Background: an oven's timer sits between its two knobs. The housing shows through the fascia, holds the circuit board and keeps fingers off mains parts.

Datum: the centre of the visible face, level with the fascia's front.

- Fascia: 0.8 mm sheet with an opening of 84.4 x 65.4 mm, corners 2.2.
- Control plate: 21 mm behind the face; 3.5 mm screws at ±92, on the centre line. Heads of other screws begin 122 mm from the centre.
- Board: 160 x 68 mm, its front 11.5 mm behind the face; 2.9 mm screws from behind at ±75 across and ±29 up.
- Display filter: 72 x 25 x 1 mm, bonded in flush, centred 15 mm up.
- Three touch keys, 16.5 mm below centre and 30 apart, sensed through the face by foam pads 12 mm long when free.
- Warm air, perhaps 65 °C; mains on the board, so it must not feed a flame.
- 100,000 a year.

Mains parts, warmth and touch sensing call for an insulating, flame-retardant plastic, so this is a black PC V0 moulding, parted at its open rim.

It is a box of 168 x 76 mm with 2 mm walls and 1° of draft. The box is larger than the fascia's opening and stops behind the sheet; only an 84 x 65 mm step, 0.8 mm high, comes forward to lie flush. The face is therefore 2.8 mm thick at the keys, and the 12 mm foam pads are squeezed to 8.7, which holds them against it.

Four bosses set the board at 11.5 mm, with 2.4 mm holes for its screws. The filter drops into a pocket 1 mm deep around a 69 x 22 mm window, so it has a ledge to bond to. Two ears, 2 mm thick, take the plate's screws and end 99 mm from the centre, clear of the neighbouring heads.

CAD program (CadQuery, mm):

```python
"""Timer housing."""

import cadquery as cq

FASCIA_D = 21
TIMER_W = 84
TIMER_H = 65
DISPLAY_W, DISPLAY_H, DISPLAY_UP = 72, 25, 15
BOARD_W = 160
BOARD_H = 68
BOARD_IN = 11.5
BOARD_HOLES = [(x, y) for x in (-75, 75) for y in (-29, 29)]
TIMER_EAR = 92
TIMER_WALL = 2
SHEET = 0.8
CLEAR = 4
SIDES = (-1, 1)


def rounded(w, h, r):
    return cq.Sketch().rect(w, h).vertices().fillet(r)


def timer_form(inset):
    return (
        cq.Workplane("XY", origin=(0, 0, -FASCIA_D))
        .placeSketch(rounded(BOARD_W + 8 - 2 * inset, BOARD_H + 8 - 2 * inset, 4 - inset))
        .extrude(FASCIA_D - SHEET - inset, taper=1)
    )


# ears
ears = (
    cq.Workplane("XY", origin=(0, 0, -FASCIA_D))
    .slot2D(2 * TIMER_EAR + 14, 14)
    .extrude(TIMER_WALL)
)
housing = timer_form(0).union(ears).cut(timer_form(TIMER_WALL))

# the face that shows
face = cq.Workplane("XY").placeSketch(rounded(TIMER_W, TIMER_H, 2)).extrude(-SHEET)
housing = housing.union(face)

# board posts
post_h = BOARD_IN - SHEET - TIMER_WALL
post = cq.Solid.makeCone(2.9, 3.1, post_h)
board = cq.Workplane("XY", origin=(0, 0, -BOARD_IN)).pushPoints(BOARD_HOLES)
posts = board.eachpoint(lambda loc: post.moved(loc), True)
housing = housing.union(posts).cut(board.circle(1.2).extrude(post_h))

# display recess and window
display = cq.Workplane("XY", origin=(0, DISPLAY_UP, 0))
housing = housing.cut(
    display.box(DISPLAY_W + 0.2, DISPLAY_H + 0.2, 1, centered=(True, True, False))
    .translate((0, 0, -1))
).cut(display.box(DISPLAY_W - 3, DISPLAY_H - 3, 8))

# ear holes
housing = housing.cut(
    cq.Workplane("XY", origin=(0, 0, -FASCIA_D))
    .pushPoints([(s * TIMER_EAR, 0) for s in SIDES])
    .circle(CLEAR / 2)
    .extrude(TIMER_WALL)
)

result = housing
```
